This sleeve joins a drone's arm tube to its hinge. Datum: hinge axis, x outward along the arm.

- A 9.96 mm pin crosses at x = 0. Two 27.6 mm friction washers squeeze the hinge end at y = ±24 with 9 kN, always.
- The arm folds up 85 degrees. Fixed plates lie 32 above and below the axis, the upper one slotted 57 wide.
- A half-round saddle of 56.1 mm supports it from x = 78 to 115.
- Beyond that runs a lock nut: plain bore 56.1, then M56 x 1.5 at x = 139 to 154 when shut. It backs off 9 mm, to a 52 mm snap ring, 1.5 thick, at x = 163.
- The bonded carbon tube, 50 ±0.1, starts at x = 23 behind a 1.5 mm bush flange. An M5 bolt crosses vertically at x = 41.
- Cable plugs 24.1 across pass through, inside a bush of 30 mm.

Peak load: 344 N upward at x = 1328. Outdoors; 800 a year.

Seen from its end, the sleeve is a 56 mm bar that must be hinge, socket and screw at once. It is turned from 7075-T6, then milled, and hard anodised for the nut and the washers.

The tube sits 145 mm deep in a 50.3 mm bore, with room for glue. That leaves a wall of 2.85 mm, and 1.75 mm in the thread's relief at x = 136. There the arm's 410 N m would stress the sleeve alone with 114 MPa.

At the hinge a 32 mm slot leaves two ears 8 mm thick, with flats at ±24 for the washers and the cables between them. The heel ends at x = -14, so the ears' corners swing at radius 27 and clear the plate. A web 9.5 mm thick, with a 30 mm passage, ties the ears together.

The snap ring's groove leaves only 0.85 mm of wall; it lies near the mouth, where the tube has taken over the bending. The standing squeeze invites stress corrosion in T6, so T7351 bar should replace it.

The part in build123d (millimetres):

```python
"""Root sleeve."""

import math
from build123d import *

FOLD_R = 172
LEAD_IN = 0.5


def stepped(*stations, inside=False, chamfer=LEAD_IN):
    """A turned outline (radius, height) from height, diameter, height, ... height; outer corners get a lead-in."""
    heights, radii, way = stations[::2], [d / 2 for d in stations[1::2]], -1 if inside else 1
    points = []
    for k, r in enumerate(radii):
        low, high = heights[k], heights[k + 1]
        steps = [way * (r - radii[j]) if 0 <= j < len(radii) else math.inf for j in (k - 1, k + 1)]
        first, last = (step > 1.5 * chamfer and high - low > 3 * chamfer for step in steps)
        points += [(r - way * chamfer, low), (r, low + chamfer)] if first else [(r, low)]
        points += [(r, high - chamfer), (r - way * chamfer, high)] if last else [(r, high)]
    return points


TUBE_D = 50
TUBE_START = 195
SLEEVE_D, SLEEVE_HEEL, SLEEVE_END, PASSAGE_D = 56, -14, 168, 30
FORK_GAP, FORK_W, FORK_END, FLAT_END, FORK_R = 32, 48, 12, 14.5, 6.5
BUSH_FLANGE = 1.5
CROSS_X, CROSS_D, CROSS_FLAT_W, CROSS_SEAT = 41, 5.2, 13, 26.4  # the cross bolts are shear pins, done up only snug
PIN_D = 10
LIP_END = 115
LOCK_TRAVEL = 9
LOCK_PILOT = 24
LOCK_THREAD = 39
THREAD_X, RELIEF_W = LIP_END + LOCK_PILOT, 3
SNAP_X, SNAP_T, SNAP_GROOVE = LIP_END + LOCK_THREAD + LOCK_TRAVEL, 1.5, 52
SLEEVE_OUT = stepped(SLEEVE_HEEL, SLEEVE_D, THREAD_X - RELIEF_W, 53.8, THREAD_X, SLEEVE_D, SNAP_X, SNAP_GROOVE,
                     SNAP_X + SNAP_T + 0.1, 53.8, SLEEVE_END, chamfer=0.4)
SLEEVE_FLOOR, SLEEVE_BORE = TUBE_START - FOLD_R - BUSH_FLANGE, TUBE_D + 0.3  # a glue line of 0.1 to 0.2
SLEEVE_IN = [(PASSAGE_D / 2 + LEAD_IN, SLEEVE_HEEL), (PASSAGE_D / 2, SLEEVE_HEEL + LEAD_IN), (PASSAGE_D / 2, SLEEVE_FLOOR), (SLEEVE_BORE / 2, SLEEVE_FLOOR),
             (SLEEVE_BORE / 2, SLEEVE_END - LEAD_IN), (SLEEVE_BORE / 2 + LEAD_IN, SLEEVE_END)]


def half_section(outside, inside=None, plane=Plane.XZ):
    """The face that a turned piece is revolved from."""
    inside = inside or [(0, outside[0][1]), (0, outside[-1][1])]
    with BuildSketch(plane) as section:
        Polygon(*outside, *inside[::-1], align=None)
    return section.sketch


ALONG_X = Plane((0, 0, 0), x_dir=(0, 1, 0), z_dir=(0, 0, -1))  # radius along y, height along x


def facing(point, normal):
    return Plane(point, z_dir=normal).location


def led_in_hole(d, depth):
    CounterSinkHole(d / 2, d / 2 + LEAD_IN, depth, 90)


def fork_cuts():
    """The gap for the wires between the ears, and the flats for the washers."""
    with BuildSketch() as cuts:
        with Locations((FORK_END, 0)):
            RectangleRounded(60, FORK_GAP, FORK_R, align=(Align.MAX, Align.CENTER))
        with Locations(*((FLAT_END + FORK_R, s * (FORK_W + 20) / 2) for s in (1, -1))):
            RectangleRounded(60, 20, FORK_R, align=(Align.MAX, Align.CENTER))
    return cuts.sketch


def cross_bolt_seats(x):
    """Two flats and the hole between them."""
    with Locations(*((x, 0, s * (CROSS_SEAT + 5)) for s in (1, -1))):
        Box(CROSS_FLAT_W, SLEEVE_D, 10, mode=Mode.SUBTRACT)
    with Locations((x, 0, 0)):
        Hole(CROSS_D / 2)


with BuildPart() as sleeve:
    revolve(half_section(SLEEVE_OUT, SLEEVE_IN, ALONG_X), Axis.X)
    extrude(fork_cuts(), SLEEVE_D, both=True, mode=Mode.SUBTRACT)
    cross_bolt_seats(CROSS_X)
    with Locations(facing((0, FORK_W / 2, 0), (0, 1, 0))):
        led_in_hole(PIN_D, SLEEVE_D)

result = sleeve.part
```
